Rear plate of a space tug, clamped between frame and launch ring; six a year. Datum: centre. Room: 450 radius.
- Frame: M5 at (±45 and ±135, ±160) and transposed; 4 mm dowels at (90, 160), (-90, -160).
- Eight feet, 10 kN each, through the plate: M5 at (±250/260/270, ±160), (±148, ±257/267/277).
- Launch ring, radii 290 to 320: M6 every 20 degrees on 305, except at feet; dowels (0, ±305).
- Thruster, 68 across, hot: M4 on radius 43, at 45 degrees.
- Booms, on diagonals: M4 at radius 298, and 386 ±9 sideways.
- Shield: eight M4 on radius 248.
- Brackets: M4 at (±344, 0), (±368, 0).
- Guide cones: eight M6 on radius 382, from 22.5 degrees.
- Twice, half a turn apart: 40 mm star tracker leaning 40 degrees outward, its flange's middle at (0, 108) and 18 behind the plate, M3 at (±25, 96/107); M12 sensors at (108, 40), (62, 122); antenna at (105, -28), M3 ±24; M8 switch, radius 279, 131 degrees.

Nearly everything here is a hole pattern in one plane, so the part is a disc of 10 mm ground 6061, 810 mm across, routed from one side and then drilled in a jig.

The feet's load crosses the plate straight into the launch ring. I therefore leave a solid band from radius 289 to 321, where all the foot screws lie, and the plate is simply squeezed there. Inside it, pockets leave a 3 mm floor under the sensors near the centre and 1.5 mm farther out, with 12 mm ribs.

Outside the band only booms, brackets and cones need support. Sixteen spokes, 28 mm wide and 22.5 degrees apart, pass under all of them, and the bays between are cut right through.

The thruster's hole is 74 mm, which leaves 3 mm of air round the hot body. The trackers lean through slots of 58 by 42 mm. One frame dowel has a round seat and the other a slot, so small errors in their spacing don't jam the plate.

The part in CadQuery (millimetres):

```python
"""Aft plate. z = 0 is the frame's face, where the pockets open; z = 10 is the launch ring's, from which x and y are seen."""

import math
import cadquery as cq

AFT_R = 405
AFT_T = 10
CONE_CIRCLE = 382
CONES = 8
FLOOR, SPOKE_W, SPOKES, RIM_W = 1.5, 28, 16, 8
AFT_FLOOR = 3
CORE, WALL_T = 155, 10
WALL_MID = CORE + WALL_T / 2
CELL_CORNER = 10
END_SCREW_Y = (-135, -45, 45, 135)
AFT_FOOT_SCREW_Y = (250, 260, 270)
TRUSS_Y = 148
TRUSS_AFT_SCREW_Z = (257, 267, 277)
LAUNCH_R = 610 / 2
LAUNCH_BAND = 30
LAUNCH_SCREWS = 18
SWITCH_R = 279
SWITCH_ANGLE = 131
SHIELD_BOLTS = 248
TRACKER_AT, TRACKER_LEAN, TRACKER_SCREW, TRACKER_D = (0, 108, 18), 40, (25, 15), 40
CHEEK_SCREW_Y = (-12, -1)
PATCH_AT, PATCH_SCREW, GNSS_AT, SUN_SENSOR_AT = (105, -28), 24, (108, 40), (62, 122)
SERVICE_SCREW_R = (344, 368)
CAVITY_OD = 68
CAVITY_BOLTS = 43
CAVITY_AIR = 3
BOOM_SCREWS = [(298, 0), (386, -9), (386, 9)]
CLEAR = {3: 3.4, 4: 4.5, 5: 5.5, 6: 6.6}
DOWEL_L = 12
DOWEL_TIGHT = 3.97
DOWEL_SLIDING = 4.05
DOWEL_SLOT = 2
WALL_DOWEL_Y = 90


def polar(radius, angle):
    return radius * math.cos(math.radians(angle)), radius * math.sin(math.radians(angle))


def circle_of(radius, count, start=0):
    return [polar(radius, start + 360 * k / count) for k in range(count)]


def corners_of(x, y):
    return [(-x, -y), (x, -y), (x, y), (-x, y)]


def twice(*spots):
    """The spots, and the same half a turn on."""
    return [*spots, *[(-x, -y) for x, y in spots]]


def sector(inner, outer, angle, rib, corner):
    """A pocket between two radii and two ribs, the first rib along x."""
    sketch = (
        cq.Sketch()
        .polygon([(0, 0), (2 * outer, 0), polar(2 * outer, angle), (0, 0)])
        .circle(outer, mode="i")
        .circle(inner, mode="s")
    )
    for turn in (0, angle):
        sketch = sketch.rect(4 * outer, rib, angle=turn, mode="s")
    return sketch.clean().vertices().fillet(corner).reset()


def round_about(sketch, angles, depth):
    """Copies of a sketch turned about the axis, extruded from z = 0 up."""
    turned = [sketch.moved(cq.Location((0, 0, 0), (0, 0, 1), angle)) for angle in angles]
    return cq.Workplane("XY").placeSketch(*turned).extrude(depth)


def steps_of(count, start=0):
    return [start + 360 * k / count for k in range(count)]


WALL_END_SCREWS = [spot for t in END_SCREW_Y for spot in twice((t, WALL_MID), (WALL_MID, t))]
AFT_FOOT_SPOTS = [spot for y in AFT_FOOT_SCREW_Y for spot in corners_of(y, WALL_MID)] + [
    spot for z in TRUSS_AFT_SCREW_Z for spot in corners_of(TRUSS_Y, z)
]
FRAME_DOWELS, LAUNCH_DOWELS = [twice(spot) for spot in ((WALL_DOWEL_Y, WALL_MID), (0, LAUNCH_R))]
CONE_SPOTS = circle_of(CONE_CIRCLE, CONES, 180 / CONES)
LAUNCH_SCREW_SPOTS = [spot for spot in circle_of(LAUNCH_R, LAUNCH_SCREWS) if abs(abs(spot[0]) - TRUSS_Y) > WALL_T]  # four of the 18 places fall on feet, whose own screws serve there
SWITCH_SPOTS = circle_of(SWITCH_R, 2, SWITCH_ANGLE)
SHIELD_SPOTS = circle_of(SHIELD_BOLTS, 8)
CHEEK_SPOTS = [(side * TRACKER_SCREW[0], TRACKER_AT[1] + y) for side in (-1, 1) for y in CHEEK_SCREW_Y]
PATCH_SPOTS = [(PATCH_AT[0] + side * PATCH_SCREW, PATCH_AT[1]) for side in (-1, 1)]
SERVICE_SPOTS = [(radius, 0) for radius in SERVICE_SCREW_R]
BOOM_ANGLES = steps_of(4, 45)


def core_bay(boss, rib):
    """One of the four pockets inside the walls of the frame, between the diagonal ribs and the middle boss."""
    edge = CORE - 5
    sketch = cq.Sketch().polygon([(0, 0), (edge, -edge), (edge, edge), (0, 0)]).circle(boss, mode="s")
    for turn in (45, -45):
        sketch = sketch.rect(4 * edge, rib, angle=turn, mode="s")
    return sketch.clean().vertices().fillet(CELL_CORNER).reset()


def outer_bay(radius, bosses=()):
    """The room between a wall of the frame and a bolt band."""
    sketch = (
        cq.Sketch()
        .polygon([(0, 0), (2 * radius, -2 * radius), (2 * radius, 2 * radius), (0, 0)])
        .circle(radius, mode="i")
        .rect(2 * (CORE + WALL_T + 5), 4 * radius, mode="s")
    )
    for turn in (45, -45, 0):
        sketch = sketch.rect(4 * radius, 12, angle=turn, mode="s")
    for spot in bosses:
        sketch = sketch.push([spot]).circle(16, mode="s").reset()
    return sketch.clean().vertices().fillet(CELL_CORNER).reset()


band, lean = LAUNCH_BAND / 2 + 1, math.radians(TRACKER_LEAN)

plate = cq.Workplane("XY").circle(AFT_R).extrude(AFT_T)
plate = plate.cut(round_about(core_bay(CAVITY_BOLTS + 8, 12), steps_of(4), AFT_T - AFT_FLOOR))
for bosses, angles in (([], (0, 180)), ([polar(SWITCH_R + 2, SWITCH_ANGLE - 89)], (90, 270))):
    plate = plate.cut(round_about(outer_bay(LAUNCH_R - band, bosses), angles, AFT_T - FLOOR))
spoke_gap = sector(LAUNCH_R + band, AFT_R - RIM_W, 360 / SPOKES, SPOKE_W, CELL_CORNER)
plate = plate.cut(round_about(spoke_gap, steps_of(SPOKES), AFT_T))

# the star trackers lean through these windows
plate = (
    plate.pushPoints(twice((0, TRACKER_AT[1] - (TRACKER_AT[2] + AFT_FLOOR / 2) * math.tan(lean))))
    .slot2D(round(TRACKER_D / math.cos(lean) + 6), TRACKER_D + 2, 90)
    .cutBlind(AFT_T)
)

boom_spots = [
    polar(math.hypot(x, y), angle + math.degrees(math.atan2(y, x))) for angle in BOOM_ANGLES for x, y in BOOM_SCREWS
]
for spots, diameter in (
    ([(0, 0)], CAVITY_OD + 2 * CAVITY_AIR),
    (twice(GNSS_AT, SUN_SENSOR_AT), 12.2),
    (twice(PATCH_AT), 9),
    (SWITCH_SPOTS, 8),
    (CONE_SPOTS + LAUNCH_SCREW_SPOTS, 6),
    (WALL_END_SCREWS + AFT_FOOT_SPOTS, CLEAR[5]),
    (boom_spots + SHIELD_SPOTS + circle_of(CAVITY_BOLTS, 4, 45) + twice(*SERVICE_SPOTS), 4),
    (twice(*CHEEK_SPOTS), CLEAR[3]),
    (twice(*PATCH_SPOTS), 3),
    (LAUNCH_DOWELS, DOWEL_TIGHT),
):
    plate = plate.pushPoints(spots).circle(diameter / 2).cutBlind(AFT_T)

# a sliding hole for the first dowel of the pair, and for the second a slot that points at it
hole_at, slot_at = FRAME_DOWELS
plate = plate.pushPoints([hole_at]).circle(DOWEL_SLIDING / 2).cutBlind(DOWEL_L / 2 + 2)
plate = (
    plate.pushPoints([slot_at])
    .slot2D(DOWEL_SLOT + DOWEL_SLIDING, DOWEL_SLIDING, math.degrees(math.atan2(slot_at[1], slot_at[0])))
    .cutBlind(DOWEL_L / 2 + 2)
)

result = plate
```
